One gear in a mini servo has to carry the drive from the bottom of the gear room to the top. That is this part; we need 10,000 a year.

It turns on a fixed 1 mm pin between a deck (z = 0, our datum, mm) and a ceiling at 5.8. It needs about 0.1 of end play.

Driven at 43:12 by a 12-tooth pinion, module 0.2, shifted +0.5, 5.5 away, with teeth from -0.1 to 1.0. Drives, at 35:9, a 35-tooth wheel on that same axis: module 0.25, shifted -0.5, teeth from 4.15 to 5.45. Below that wheel, its pinion is 3.8 across and ends at 1.3.

The room's walls are 5.2 to each side of the pin and 4.6 behind it.

At stall it passes 0.06 N·m; it runs at up to 1,800 rpm, greased, in any attitude.

At stall the small pinion pushes with 59 / 1.125 = 52 N on 1.3 mm of face, so the gear is 16MnCr5, case-hardened. Moulding it in metal as one piece saves cutting a wheel and a pinion and joining them.

The wheel has 43 teeth, module 0.2, and is 8.8 mm across, which leaves 0.2 mm to the wall behind. It is 0.8 mm wide and sits 0.2 mm above the deck on a 2.6 mm hub.

The pinion has nine teeth at module 0.25, shifted outward by half a module against undercut. Only its upper part meshes, yet the teeth run all 4.55 mm from the wheel: a thinner stem below them would lock the part in its mould. The root leaves 0.43 mm of rim round the bore, and torsion there is about 50 MPa.

A plain 1.8 mm boss, 0.15 mm beyond the teeth, meets the ceiling with 0.1 mm of end play.

The part in CadQuery (millimetres):

```python
"""Second gear. z = 0 is the face that the pinion stands on, 1.0 above the deck."""

import math
import cadquery as cq

MESH_2 = (0.2, 12, 43, 0.5)                      # pinion 1 to wheel 2
MESH_3 = (0.25, 9, 35, 0.5)                      # pinion 2 to wheel 3
TIP_TRIM = 0.2                                   # in modules, off the pinions' tips, which leaves them lands over 0.4 modules
BACKLASH = 0.015                                 # off each tooth
ROOT_CLEARANCE = 0.25                            # in modules; the root is rounded within it


def pinion_of(mesh):
    return dict(module=mesh[0], teeth=mesh[1], shift=mesh[3], trim=TIP_TRIM)


def wheel_of(mesh):
    return dict(module=mesh[0], teeth=mesh[2], shift=-mesh[3])


def tip_d(module, teeth, shift, trim=0):
    return module * (teeth + 2 + 2 * shift - 2 * trim)


def root_d(module, teeth, shift):
    return module * (teeth - 2 - 2 * ROOT_CLEARANCE + 2 * shift)


OUTER_PIN_D = 1
PIN_PLAY = 0.015                                 # in the gears' bores: reamed before hardening, where a gear maker laps them after
BORE_LEAD = 0.1                                  # chamfer at the end of a bore that meets the pin first
HUB_D, THRUST_H = 2.6, 0.15                      # a gear thrusts on its hub and on a plain boss beyond its pinion, never on teeth
GEAR_2 = dict(wheel=wheel_of(MESH_2), pinion=pinion_of(MESH_3), face=0.8, web=0.8, hub=0.2, length=4.55, boss=1.8, pin=OUTER_PIN_D)


def level(z):
    return cq.Workplane("XY", origin=(0, 0, z))


def polar(radius, angle):
    return radius * math.cos(angle), radius * math.sin(angle)


def toothed(plane, module, teeth, shift, trim=0, pressure_angle=20, backlash=BACKLASH):
    """Outline of an involute gear with a tooth on +X, drawn on the given workplane."""
    pressure = math.radians(pressure_angle)
    base = module * teeth / 2 * math.cos(pressure)
    root, tip = root_d(module, teeth, shift) / 2, tip_d(module, teeth, shift, trim) / 2
    thickness = module * (math.pi / 2 + 2 * shift * math.tan(pressure)) - backlash

    def half_tooth(radius):
        angle = math.acos(min(base / radius, 1))
        return thickness / (module * teeth) + math.tan(pressure) - pressure - math.tan(angle) + angle

    foot = root + ROOT_CLEARANCE * module
    flank = [foot + (tip - foot) * k / 4 for k in range(5)]
    pitch = 2 * math.pi / teeth
    outline = plane.moveTo(*polar(foot, -half_tooth(foot)))
    for tooth in range(teeth):
        at = pitch * tooth
        rising = [polar(r, at - half_tooth(r)) for r in flank]
        falling = [polar(r, at + half_tooth(r)) for r in reversed(flank)]
        outline = (
            outline
            .spline(rising[1:], includeCurrent=True)
            .threePointArc(polar(tip, at), falling[0])
            .spline(falling[1:], includeCurrent=True)
            .threePointArc(polar(root, at + pitch / 2), polar(foot, at + pitch - half_tooth(foot)))
        )
    return outline.close()


gear = GEAR_2

# Moulded as one, where a gear maker with finer hobs presses a pinion into its wheel
bore, web = gear["pin"] + PIN_PLAY, gear["web"]
wheel = toothed(level(-gear["face"]), **gear["wheel"]).extrude(gear["face"])
pinion = toothed(level(0), **gear["pinion"]).extrude(gear["length"])
boss = level(0).circle(gear["boss"] / 2).extrude(gear["length"] + THRUST_H)
hub = level(0).circle(HUB_D / 2).extrude(-(web + gear["hub"]))

result = (
    wheel.union(pinion).union(boss).union(hub)
    .faces(">Z").workplane(origin=(0, 0, 0)).hole(bore)
    .faces("<Z").edges(cq.selectors.RadiusNthSelector(0)).chamfer(BORE_LEAD)
)
```
